Locking pliers for oil filters need a jaw that stays rigid with the handle while a second jaw closes on the can, 60 to 100 mm in diameter. Measured from the second jaw's pivot, x rearward and y toward the handle's back, the jaw is held by two 4.9 mm rivets at (-9.5, 10.5) and (12.3, 6.8) in a channel 7.4 mm wide, whose inside back falls from y = 18.1 at its front edge, x = -19.3, to 15.1 at x = 18 with 3.5 mm corner radii; the second jaw, 6.9 mm thick, turns a lobe of 4.8 mm radius about the pivot in the same channel and must not be pinched. The can pushes outward with 1 kN near (-95, -18), in hot oil and damp, and 100,000 jaws are made a year on a grinder that removes at most 0.5 mm a side.

The load sits 107 mm from the rear rivet and the rivets are 22 mm apart, so the front one carries 4.9 kN. The jaw is drop forged in 42CrMo4, hardened and nickel plated. Forging gives 10 mm of thickness at the teeth and a thin tang in one piece, with 5° of draft and 1 mm edge radii.

The tang is ground to 7.2 mm: 0.2 mm under the channel, yet 0.3 mm over the second jaw, so its rivets can't draw the walls onto that jaw. It arches 5.5 mm above the pivot, clear of the lobe. Its back is bevelled to rise into the channel's round corners, which leaves 4 mm of steel over the front hole at mid-thickness and about 1.1 mm at the faces.

Two groups of four teeth, at 3.8 mm pitch and set at 52° and 16°, follow the can's curve, with a relief between. Their roots are rounded to 0.6 mm against quench cracks. Just behind the teeth the arm is about 7.2 × 8.5 mm and sees 6 × 53,000 / (7.2 × 8.5²) = 610 MPa, before its rounded edges are counted.

The part in CadQuery (millimetres):

```python
"""Fixed jaw."""

import cadquery as cq
from math import cos, radians, sin, tan


def polar(centre, radius, angle):
    return centre[0] + radius * cos(radians(angle)), centre[1] + radius * sin(radians(angle))


JAW_RIVETS = [(-9.5, 10.5), (12.3, 6.8)]
HOLE_D = 5
JAW_TIP_T, JAW_RAMP, JAW_DRAFT, JAW_EDGE_R = 10, 3.5, 5, 1
PANEL_L, PANEL_W, PANEL_DEPTH, PANEL_DRAFT = 16, 6, 0.6, 30
TANG_T = 7.2  # the tang is sized 0.2 under its channel and over the moving jaw, which its rivets then can't pinch
ARCH_R = 5.5  # the tang's arch over the moving jaw's lobe
TANG_END = 18
TANG = [(-19.7, 15.8, 2), (-13, 17.3, 10), (TANG_END, 14.6, 4), (TANG_END, 1.8, 4), (7.5, 1.8, 1.5), (0, ARCH_R), (-5.7, 2, 2)]
BEVEL, BEVEL_ANGLE, BEVEL_L, BEVEL_W, BEVEL_DEPTH, BEVEL_DRAFT = (3, 16.9), -5, 51, 11, 4, 50
FIXED_JAW = [(-99, -20.5, 2), (-102, -11.5, 8), (-85, 5.2), (-62, 15.2, 60), (-42, 18.2), (-22.5, 18.5, 4), *TANG,
             (-15.5, 0.4, 4), (-41, 7.1), (-60.3, 8.5, 3.5), (-62.5, 1.8, 1.5), (-79.5, -2.3, 8), (-93.3, -20, 1.5)]
FIXED_RAMP, FIXED_RAMP_ANGLE = (-55, 12), 12
FIXED_PANEL, FIXED_PANEL_ANGLE = (-33.7, 12.9), 4
TEETH, TOOTH_PITCH, TOOTH_DEPTH = 4, 3.8, 1.9
ROOT_R = 0.6  # roots rounded against quench cracks
FIXED_TEETH = [((-95, -18.3), 52), ((-74.7, 0.3), 16)]
FIXED_RELIEF = [(-88.5, -5, 1), (-78.3, 2.2, 1.5)]
FIXED_RUN_OUT = [(-59.8, 7.1, 0), (-55, 5, 0), (-55, -35, 0), (-103, -35, 0), (-103, -19.4, 0)]
THROUGH = 100


def outline(points):
    """A face bounded by lines and arcs, with its corners rounded."""
    shape = cq.Workplane("XY").moveTo(*points[0][:2])
    run = []
    for point in points[1:] + points[:1]:
        run.append(point[:2])
        if len(point) == 3:
            shape = shape.lineTo(*run[0]) if len(run) == 1 else shape.threePointArc(*run)
            run = []
    face = cq.Face.makeFromWires(shape.wire().val())
    for x, y, r in (p for p in points if len(p) == 3 and p[2]):
        corner = min(face.Vertices(), key=lambda v: (v.Center() - cq.Vector(x, y, 0)).Length)
        face = face.fillet2D(r, [corner])
    return face


def inset(face, distance):
    """The outline of a face without sharp corners, moved inward."""
    up = cq.Vector(0, 0, 1)
    blank = cq.Solid.extrudeLinear(face, up)
    edges = []
    for edge in face.outerWire().Edges():
        probe = edge.positionAt(0.5) + edge.tangentAt(0.5).cross(up) * 0.1 + up * 0.5
        shift = distance if blank.isInside(probe) else -distance
        start, middle, end = [edge.positionAt(t) + edge.tangentAt(t).cross(up) * shift for t in (0, 0.5, 1)]
        if edge.geomType() == "LINE":
            edges.append(cq.Edge.makeLine(start, end))
        else:
            edges.append(cq.Edge.makeThreePointArc(start, middle, end))
    return cq.Wire.assembleEdges(edges)


def forging():
    """The jaw before its teeth and holes are cut, with the tang at its ground thickness: thick at the toothed end, with a sunk panel on each side behind it."""
    face = outline(FIXED_JAW)
    parting = inset(face, 0)
    top = inset(face, JAW_TIP_T / 2 * tan(radians(JAW_DRAFT))).moved(cq.Location(cq.Vector(0, 0, JAW_TIP_T / 2)))
    jaw = cq.Workplane(obj=cq.Solid.makeLoft([parting, top], True))

    ramp = (
        cq.Workplane("XZ")
        .polyline([(0, JAW_TIP_T / 2), (JAW_RAMP, TANG_T / 2), (THROUGH, TANG_T / 2), (THROUGH, JAW_TIP_T), (0, JAW_TIP_T)])
        .close()
        .extrude(THROUGH, both=True)
        .rotate((0, 0, 0), (0, 0, 1), FIXED_RAMP_ANGLE)
        .translate((*FIXED_RAMP, 0))
    )
    jaw = jaw.cut(ramp)

    # round the rim, but not the edges across the ramp
    rim = [e for f in jaw.faces().vals() if f.normalAt().z > 0.5 for e in f.Edges()]
    rim = [e for e in rim if sum(e.isSame(other) for other in rim) == 1]
    jaw = jaw.newObject(rim).fillet(JAW_EDGE_R)

    panel = (
        cq.Workplane("XY", origin=(*FIXED_PANEL, TANG_T / 2))
        .slot2D(PANEL_L, PANEL_W, FIXED_PANEL_ANGLE)
        .extrude(-PANEL_DEPTH, taper=PANEL_DRAFT)
    )
    # bevel along the tang's back
    bevel = (
        cq.Workplane("XY", origin=(*BEVEL, JAW_TIP_T / 2))
        .slot2D(BEVEL_L, BEVEL_W, BEVEL_ANGLE)
        .extrude(-BEVEL_DEPTH, taper=BEVEL_DRAFT)
    )
    return jaw.cut(panel).cut(bevel).mirror("XY", union=True)


def tooth_gaps():
    """What is cut from a forging to leave two groups of teeth with a relief between them."""
    front, rear = ([(*polar(polar(first, k * TOOTH_PITCH / 2, angle), k % 2 * TOOTH_DEPTH, angle + 90), k % 2 * ROOT_R)
                    for k in range(2 * TEETH - 1)] for first, angle in FIXED_TEETH)
    return outline(front + FIXED_RELIEF + rear + FIXED_RUN_OUT)


gaps = cq.Workplane(obj=tooth_gaps()).wires().toPending().extrude(JAW_TIP_T, both=True)
holes = cq.Workplane("XY").pushPoints(JAW_RIVETS).circle(HOLE_D / 2).extrude(JAW_TIP_T, both=True)

result = forging().cut(gaps).cut(holes)
```
